Four upright ball screws raise the platform of a jacking robot. If the end switch fails, something on top of each screw must stop the nut before it runs off. That's your part: 800 a year.

The screw is 20 mm across and ends in a flat face with an M5 thread 12 mm deep. The nut's flat top has a 20.1 mm bore, and it arrives from below inside a 30 mm hole in the lifting plate, which must pass freely round your part. With the lift down, the turning platform sweeps only 6 mm above the screw's end, and any screw head has to fit in that too. At its peak the lift drive pushes 12 kN over the four screws, so allow 3 kN upward on each.

The hole and the nut's bore set the diameter. At 27 mm the part has 1.5 mm of air all round in the 30 mm hole and overlaps the nut by about 3.4 mm, an area of 255 mm², so 3 kN presses with only 12 MPa.

Height is the tight limit. I make it 4 mm thick and countersink it for an M5 screw, whose head ends flush, which leaves 2 mm under the platform. The nut lifts the rim while the screw head holds the middle. Taken as radial strips from the head's edge, that gives 3,000 × 6.2/(2π × 5.6) = 528 Nmm per mm, or about 200 MPa. C45 carries that without yielding. It is a round part with one hole, so it is turned from bar and blackened, with a 0.5 mm chamfer on the upper edge.

CAD program (CadQuery, mm):

```python
"""Stop washer."""

import cadquery as cq

CLEAR = {3: 3.4, 4: 4.5, 5: 5.5, 6: 6.6, 8: 9.0}
SUNK = 2.24  # ISO 10642 head, in thread diameters
LEAD_IN = 0.5
STOP_WASHER_D = 27
END_WASHER_T = 4

washer = (
    cq.Workplane("XY")
    .circle(STOP_WASHER_D / 2)
    .extrude(END_WASHER_T)
    .faces(">Z")
    .edges()
    .chamfer(LEAD_IN)
    .faces(">Z")
    .workplane()
    .cskHole(CLEAR[5], SUNK * 5, 90)
)

result = washer
```
